A hood hides a burette's valve unit, carries its spout and stops the stopcock's knob at both ends of a 180° turn, against 380 N mm. From the crossing of pump and stopcock axes, the unit's deck is 57 mm across, with its underside at +15 mm and a groove 0.25 mm deep at +16.5 mm; a locking ring turns above +18.2 mm; a 44 mm collar neck rises from a shoulder at -32.5 mm. In front, the spout has a 16.5 mm pilot, two 2.9 mm keys and a flange at 48.5 mm, drawn up by an M20 x 1 nut, and is loaded with 4 N at 116 mm; valve flanges of 16 mm in front and 19.7 mm behind lie 26 to 30 mm out; the knob's ribs turn within 19.4 mm on the right, one of them, 3.6 mm wide, from 27 mm out and over the top from front to rear, the others from 32.3 mm out; on the left two fingers must reach a nut. It is steamed at 121 °C; 3,000 a year.

PP bears the steam and is springy enough to snap on. The hood is a drum of 31 mm radius with a wall of about 3 mm, moulded with side cores for its four openings.

It is pushed up from below until a small bead clicks into the deck's groove. Four inner ribs then meet the deck's underside. A bead 0.25 mm deep wouldn't hold for certain, so the front and rear bores fit round the valve flanges, which lock the hood once the valves are in.

The spout's boss ends in an M20 x 1 spigot with two notches for the keys, so the spout can't twist. At the thread's root, 4 N x 75 mm = 300 N mm gives about 1.2 MPa.

In the knob's bore two ribs stop the turn. At a radius of 8.7 mm, 380 N mm is 44 N on about 9 mm², or 5 MPa. The left opening is 27 mm wide, for the fingers.

The part in build123d (millimetres):

```python
"""Shroud."""

from math import radians, tan
from build123d import *

WALL = 2
CUT = Mode.SUBTRACT
STAND_FLOOR = 3
BOTTLE_H = 225
RIM = STAND_FLOOR + BOTTLE_H
COCK = RIM + 35  # stopcock and spout; the valve unit's heights count from here
COLLAR_ROOF = 2.5
SWIVEL_R = 20
FOOT = RIM + COLLAR_ROOF - COCK
SOCKET_R = 15
DECK_UNDER = 15
DECK_R = 28.5
DECK_CONE = [(SOCKET_R, DECK_UNDER - 0.8), (DECK_R, DECK_UNDER)]
DECK_SNAP = [(DECK_R, DECK_UNDER + 1.2), (DECK_R - 0.25, DECK_UNDER + 1.35), (DECK_R - 0.25, DECK_UNDER + 1.8)]  # the shroud's bead
RING_AT = 18.2
BODY_R, BOSS_BORE, COVER_BORE = 31, 20, 27
SPOUT_BOSS, KNOB_BOSS, REAR_BOSS = 41, 34.5, 32
SHROUD_LOW, SHROUD_TOP = FOOT + 0.5, RING_AT - 0.6
KNOB_RIB = 3.6
STOP_FROM = 7.7
STOP_END = 31.5
SPOUT_M = 20
SPIGOT_END = 48.5
SPIGOT_BORE = 16.4
SPOUT_KEY = (3, 4)


def outline(*points, plane=Plane.XZ):
    """A closed sketch through (u, v), or (u, v, corner radius)."""
    with BuildSketch(plane) as sketch:
        Polygon(*[p[:2] for p in points], align=None)
        for u, v, *radius in points:
            if radius:
                fillet(sketch.vertices().sort_by_distance((u, v, 0))[0], radius[0])
    return sketch.sketch


def rod(d, start, end, draft=0.0):
    """A round post or bore from start to end, which widens by the draft."""
    way = Vector(end) - Vector(start)
    plane = Plane(start, z_dir=way)
    if draft:
        return Solid.make_cone(d / 2, d / 2 + way.length * tan(radians(draft)), way.length, plane)
    return Solid.make_cylinder(d / 2, way.length, plane)


def block(x, y, z):
    """A box between pairs of limits."""
    return Solid.make_box(*(abs(b - a) for a, b in (x, y, z)), Plane((min(x), min(y), min(z))))


def shroud_room():
    low, inside, mouth = SHROUD_LOW, DECK_R - 0.05, SWIVEL_R + WALL + 0.5
    with BuildPart() as room:
        revolve(outline((0, low), (mouth, low), (mouth, low + WALL), (inside - 2.7, low + WALL), (inside - 0.7, low + 4.3), (inside - 0.28, DECK_UNDER - 1),
                        (inside, DECK_UNDER - 0.2), (inside, DECK_UNDER + 1.2), *DECK_SNAP[1:], (DECK_R + 0.1, SHROUD_TOP), (0, SHROUD_TOP)).rotate(Axis.Z, 45), Axis.Z)
    return room.part


low, top = SHROUD_LOW, SHROUD_TOP
bosses = [((0, -1), SPOUT_BOSS, 23.8), ((1, 0), KNOB_BOSS, 25), ((0, 1), REAR_BOSS, 24)]
with BuildPart() as shroud:
    revolve(outline((0, low), (BODY_R - 3.5, low), (BODY_R, low + 3.5, 3), (BODY_R, top), (0, top)).rotate(Axis.Z, 45), Axis.Z)
    for (x, y), end, d in bosses:
        add(rod(d, (x * end, y * end, 0), (x * 20, y * 20, 0), 3))
        root = shroud.edges(Select.LAST).filter_by(GeomType.BSPLINE).filter_by(lambda e: e.center().X * x + e.center().Y * y > 20)
        fillet(root, min(4, end - BODY_R - 0.2))
    add(rod(SPOUT_M, (0, -SPOUT_BOSS, 0), (0, -SPIGOT_END, 0)))
    for (x, y), d in (((0, -1), SPIGOT_BORE - 0.2), ((1, 0), BOSS_BORE), ((0, 1), BOSS_BORE), ((-1, 0), COVER_BORE)):  # the last lets two fingers reach the cock nut
        add(rod(d, (x * 22, y * 22, 0), (x * SPIGOT_END, y * SPIGOT_END, 0), 0.52), mode=CUT)
    add(block((-SPOUT_KEY[0] / 2, SPOUT_KEY[0] / 2), (-SPIGOT_END, SPOUT_KEY[1] - SPIGOT_END), (-SPOUT_M, SPOUT_M)), mode=CUT)
    for s in (-1, 1):  # these ribs stop the knob both ways
        add(block((22, STOP_END), (s * STOP_FROM, s * (BOSS_BORE / 2 + 0.5)), (-1.5 * KNOB_RIB, -KNOB_RIB / 2)))
    add(shroud_room(), mode=CUT)
    with BuildPart():  # ribs stop the hood against the underside of the unit's deck
        with BuildSketch(Plane.XY.offset(low + 1.9)):
            with PolarLocations(DECK_R - 1.3, 4, 45):
                Rectangle(3.6, 2.2)
        extrude(amount=DECK_UNDER - low - 1.9, taper=0.5)
        revolve(outline(*DECK_CONE, (DECK_R, top), (SOCKET_R, top)), Axis.Z, mode=CUT)

result = shroud.part
```
